- Clamps a curved acrylic pane, 4 mm thick, against the inside of a machine hood, and gives the nuts a firm seat.
- Datum: the hood's hinge axis, y negative toward the front, z up.
- The hood's outside is flat at z -6, curves at radius 220 and drops at y -490. Its skin is 1.5 mm, with the pane directly under it.
- The pane spans x ±263, from y -72 on top round to z -348 in front.
- The hood's opening spans x ±233, from y -150 to z -320. Nothing of this part should show in it.
- M4 screws pass through skin and pane: at y -102, x 0, ±104, ±208; at y -84, x ±48, ±144, ±240; at x ±253, y -135, -225, z -270 and 26 degrees round the curve; at z -338, x ±100.
- Side room: gas springs begin at x ±266.
- One per machine, 120 machines a year.

Nuts directly on acrylic would press it at 21 small spots. A steel rim behind the pane spreads that load, and it has to follow the same curve.

It is laser-cut flat from 1.5 mm DC01 and rolled. Its outer face lies 5.5 mm under the hood's surface, so the bend is 214.5 mm outside and 213 mm inside. Outside it matches the pane, 526 mm wide.

The rim is 20 mm wide at the sides and the lower edge, and 42 mm at the rear, where two staggered rows hold eleven screws. Its opening is larger than the hood's by 10 mm at each side, 8 mm below and 36 mm at the rear, so the frame stays hidden.

The holes are 4.5 mm, plain clearance for M4. The frame is powder coated black.

The part in CadQuery (millimetres):

```python
"""Window frame."""

import cadquery as cq

TOP = 1250
SKIN = 1.5
SILL_Z = 862
SHOULDER_R = 220
HINGE_Y = 490
HINGE_RISE = 6
MAGNET_H = 4
HOOD_FRONT, HOOD_TOP, HOOD_EDGE = -HINGE_Y, -HINGE_RISE, SILL_Z + MAGNET_H - TOP - HINGE_RISE
PANE_X, PANE_REAR, PANE_LOW, PANE_T, PANE_RIM = 263, -72, HOOD_EDGE + 42, 4, 20
PANE_SCREW_X, PANE_ARC_SCREW, PANE_FRAME_REAR = 253, 26, -114
PANE_TOP_SCREWS = [*((x, -102) for x in range(-208, 209, 104)), *((x, -84) for x in range(-240, 241, 96)),
                   *((s * PANE_SCREW_X, y) for s in (-1, 1) for y in (-135, -225))]
PANE_FRONT_SCREWS = [(-PANE_SCREW_X, -270), (PANE_SCREW_X, -270), (-100, PANE_LOW + 10), (100, PANE_LOW + 10)]
CLEARANCE_D = 4.5  # M4
ARC_Y, ARC_Z = HOOD_FRONT + SHOULDER_R, HOOD_TOP - SHOULDER_R


def hood_layer(sunk, t):
    """A sheet that follows the hood, sunk under its outside, over the pane's area."""
    top, front = HOOD_TOP - sunk, HOOD_FRONT + sunk
    return (
        cq.Workplane("YZ")
        .moveTo(PANE_REAR, top)
        .lineTo(ARC_Y, top)
        .tangentArcPoint((front, ARC_Z), relative=False)
        .lineTo(front, PANE_LOW)
        .lineTo(front + t, PANE_LOW)
        .lineTo(front + t, ARC_Z)
        .tangentArcPoint((ARC_Y, top - t), relative=False)
        .lineTo(PANE_REAR, top - t)
        .close()
        .extrude(PANE_X, both=True)
    )


def window_opening(x, rear, low, r):
    corner = (True, False, False)
    top = (
        cq.Workplane("XY", origin=(0, ARC_Y, HOOD_TOP - 12))
        .box(2 * x, rear - ARC_Y, 13, centered=corner)
        .edges("|Z and >Y")
        .fillet(r)
    )
    front = (
        cq.Workplane("XY", origin=(0, HOOD_FRONT - 1, low))
        .box(2 * x, 13, ARC_Z - low, centered=corner)
        .edges("|Y and <Z")
        .fillet(r)
    )
    shoulder = cq.Workplane("XY", origin=(0, HOOD_FRONT - 1, ARC_Z - 5)).box(
        2 * x, SHOULDER_R + 6, SHOULDER_R + 6, centered=corner
    )
    return top.union(shoulder).union(front)


def pane_screws(sunk, d, depth):
    """Clearance holes for the pane's screws, on the top, the front and the curve between them."""
    top = (
        cq.Workplane("XY", origin=(0, 0, HOOD_TOP - sunk))
        .pushPoints(PANE_TOP_SCREWS)
        .circle(d / 2)
        .extrude(-depth)
    )
    front = (
        cq.Workplane("XZ", origin=(0, HOOD_FRONT + sunk, 0))
        .pushPoints(PANE_FRONT_SCREWS)
        .circle(d / 2)
        .extrude(-depth)
    )
    shoulder = (
        cq.Workplane("XY", origin=(0, ARC_Y, ARC_Z))
        .transformed(rotate=(PANE_ARC_SCREW, 0, 0))
        .workplane(offset=SHOULDER_R - sunk)
        .pushPoints([(-PANE_SCREW_X, 0), (PANE_SCREW_X, 0)])
        .circle(d / 2)
        .extrude(-depth)
    )
    return top, front, shoulder


frame = hood_layer(SKIN + PANE_T, SKIN)
frame = frame.cut(window_opening(PANE_X - PANE_RIM, PANE_FRAME_REAR, PANE_LOW + PANE_RIM, 3))
for holes in pane_screws(PANE_T, CLEARANCE_D, 4 * SKIN):
    frame = frame.cut(holes)

result = frame
```
